A satellite antenna sits in a round dish in front of a robot's equipment housing and must lie level, although the housing's front slopes. Design what carries the dish. Datum: the middle of the slope's top edge.
- The slope falls forward at 29°. Two M4 threads lie 138 mm down it, 9 mm to either side.
- The dish is 124 mm across. Its centre is 103 mm forward of the datum and its flat underside 17 mm below it.
- Two M4 screws come down through the dish, 65 mm forward and 9 mm to either side.
- Dish and antenna weigh about 0.3 kg and are shaken on rough ground.
- The dish goes on last. Rain reaches everything; twenty sets a year.

One strip can turn the slope into a level seat: a foot lying on the housing, an upright leg, and a level tongue under the dish. I laser-cut it from 3 mm S235, fold it twice and zinc plate it.

The tongue points rearward from the leg, towards the dish's screws. The dish's centre then falls between the foot's screws and the leg, so its weight of 3 N hardly bends anything. The tongue's end stays about 8 mm above the slope, and the nuts under it clear the slope too.

The strip is 36 mm wide, which gives both pairs of screws 9 mm from hole centre to edge. The foot has 4.5 mm clearance holes. The tongue has 5.4 mm holes for pressed-in M4 nuts, so that the dish goes on with one key from above and nobody has to hold loose nuts in the 16 mm between tongue and slope.

Such nuts want a sheet of at most about 150 HB. S355 can reach 185, so they might not seat or might spin in it; S235 stays within the limit. It is strong enough by far: the dish's 3 N, 17 mm ahead of the leg, bends it with about 1 N/mm².

The part in OpenSCAD (millimetres):

```openscad
// Antenna bracket. x is the robot's left, y runs rearward and z up; the middle of the slope's top edge lies at (0, 397, 523).

$fn = 96;
eps = 0.01;

CLEAR = 4.5;  // ISO 273 clearance hole for M4

HOOD_Y = 485;
HOOD_Z = 523;
HOOD_TOP = 88;
HOOD_FALL = 29;
PATCH_Y = 294;
SAUCER_Z = 506;
BRACKET_W = 36;
BRACKET_FOOT = [-152, -98];
BRACKET_TIP = 346;
BRACKET_SCREWS = pairs([9, -138]);
SAUCER_SCREWS = pairs([9, 38]);
BRACKET_T = 3;  // S235; S355 can be too hard for the pressed-in nuts
CLINCH = 5.4;  // hole for an M4 pressed-in nut

// The place so far along a direction from a point, and so far to its left.
function step(point, angle, along, aside = 0) =
    point + along * [cos(angle), sin(angle)] + aside * [-sin(angle), cos(angle)];

function heading(a, b) = atan2(b[1] - a[1], b[0] - a[0]);

// A place with its twin across the centre line.
function pairs(p) = [for (side = [1, -1]) [side * p[0], p[1]]];

// The arc of a bend at p, on a line that turns there with radius r;
// the arc itself is drawn with radius r_arc about the same centre.
function bend(p, way, turn, r, r_arc) =
    let (
        side = sign(turn),
        centre = step(p, way, -r * tan(abs(turn) / 2), side * r),
        n = ceil($fn * abs(turn) / 360)
    )
    [for (k = [0:n]) step(centre, way + turn * k / n - side * 90, r_arc)];

// One skin of a folded sheet, so far to the right of its path.
function skin(path, t, distance) =
    let (
        last = len(path) - 1,
        ways = [for (i = [0:last - 1]) heading(path[i], path[i + 1])]
    )
    [
        step(path[0], ways[0], 0, -distance),
        for (i = [1:last - 1])
            let (
                turn = ways[i] - ways[i - 1],
                r = turn > 0 ? t : 2 * t
            )
            each bend(path[i], ways[i - 1], turn, r, r + sign(turn) * distance),
        step(path[last], ways[last - 1], 0, -distance)
    ];

// The section of a sheet that lies to the right of a path, bent to an inside radius of one thickness.
module folded(path, t) {
    near = skin(path, t, 0);
    far = skin(path, t, t);
    polygon(concat(near, [for (i = [len(far) - 1:-1:0]) far[i]]));
}

// Holes from the plane z = 0 down into the piece.
module drill(spots, d, depth) {
    for (p = spots)
        translate([p[0], p[1], -depth - eps])
            cylinder(d = d, h = depth + 2 * eps);
}

foot = step([HOOD_Y - HOOD_TOP, HOOD_Z], HOOD_FALL, 0, BRACKET_T);
heel = step(foot, HOOD_FALL, BRACKET_FOOT[1]);

module bracket() {
    difference() {
        rotate([90, 0, 90])
            linear_extrude(height = BRACKET_W, center = true)
                folded([
                    step(foot, HOOD_FALL, BRACKET_FOOT[0]),
                    heel,
                    [heel[0], SAUCER_Z],
                    [BRACKET_TIP, SAUCER_Z]
                ], BRACKET_T);
        translate([0, foot[0], foot[1]])
            rotate([HOOD_FALL, 0, 0])
                drill(BRACKET_SCREWS, CLEAR, BRACKET_T);
        translate([0, PATCH_Y, SAUCER_Z])
            drill(SAUCER_SCREWS, CLINCH, BRACKET_T);
    }
}

bracket();
```
